- Turns a crank's rotation into the straight stroke of a cryopump's displacers.
- Datum: the yoke's centre; it slides ±12.5 mm along y at 72 rpm.
- Driven by a ball bearing, 22 mm outside and 7 mm wide, on a crank pin of 12.5 mm throw.
- Two 10 mm rods leave along +y and −y. Each ends in a 6.98 mm ground pilot, 3 mm long, and an M6 thread reaching 10 mm past its shoulder. They must line up.
- Room: an 82 mm round chamber; 6.2 mm to a guide ring on one side, 7 mm to the crank on the other.
- Load: 210 N from the bearing.
- Dry helium, no oil; 12,000 hours wanted. 300 a year.

With no oil, the slot has to resist a bearing that rolls back and forth for years. The yoke is milled from 16MnCr5 and case hardened to 60 HRC, 0.6 mm deep; then the tracks and rod seats are ground. The M6 threads are masked while the steel takes up carbon: their teeth are only 0.54 mm high and would turn brittle right through.

The slot is 22.06 mm wide. The 0.06 mm of play lets the bearing roll on one track without rubbing on the other. Its end centres are 27 mm apart for 25 mm of travel, so the bearing never reaches the ends.

The body is 62 × 54 mm and 12 mm thick, with sloping shoulders. At full stroke its corners reach 40.0 mm from the chamber's centre, inside the 41 mm wall.

Ground 7 mm seats, 4 mm deep, line up the rods; the M6 threads behind them only pull. The threads' drill holes stop 2.5 mm short of the slot.

CAD program (build123d, mm):

```python
"""Yoke."""

from build123d import *

PITCH = {3: 0.5, 4: 0.7, 5: 0.8, 6: 1, 8: 1.25}
THROW = 12.5
YOKE_T = 12
YOKE_H = 54
YOKE_CORNER = 4
STUD = 6
STUD_TAP = 11.5
PILOT_D = 7
PILOT_SEAT = 4
YOKE_OUTLINE = [(31, -12), (31, 12), (7, YOKE_H / 2), (-7, YOKE_H / 2), (-31, 12), (-31, -12), (-7, -YOKE_H / 2), (7, -YOKE_H / 2)]
ROLLER_D = 22
SLOT_W, SLOT_RUN = ROLLER_D + 0.06, 2 * THROW + 2
CENTRE = [(0, 0)]


def disc(d, z0, z1, at=CENTRE, mode=Mode.ADD):
    with Locations(*[(x, y, (z0 + z1) / 2) for x, y in at]):
        Cylinder(d / 2, abs(z1 - z0), mode=mode)


def bore(d, z0, z1, at=CENTRE):
    disc(d, z0, z1, at, Mode.SUBTRACT)


def tapped(size, mouth, end, at=CENTRE):
    """A blind thread, drilled two pitches deeper."""
    bore(size, mouth, end, at)
    bore(size - PITCH[size], mouth, end + (2 if end > mouth else -2) * PITCH[size], at)


with BuildPart() as yoke:
    with BuildSketch() as flat:
        Polygon(*YOKE_OUTLINE, align=None)
        fillet(flat.vertices(), YOKE_CORNER)
        SlotCenterToCenter(SLOT_RUN, SLOT_W, mode=Mode.SUBTRACT)
    extrude(amount=YOKE_T / 2, both=True)
    with Locations(Rot(90, 0, 0), Rot(-90, 0, 0)):
        tapped(STUD, YOKE_H / 2, YOKE_H / 2 - STUD_TAP)
        bore(PILOT_D, YOKE_H / 2 - PILOT_SEAT, YOKE_H / 2)

result = yoke.part
```
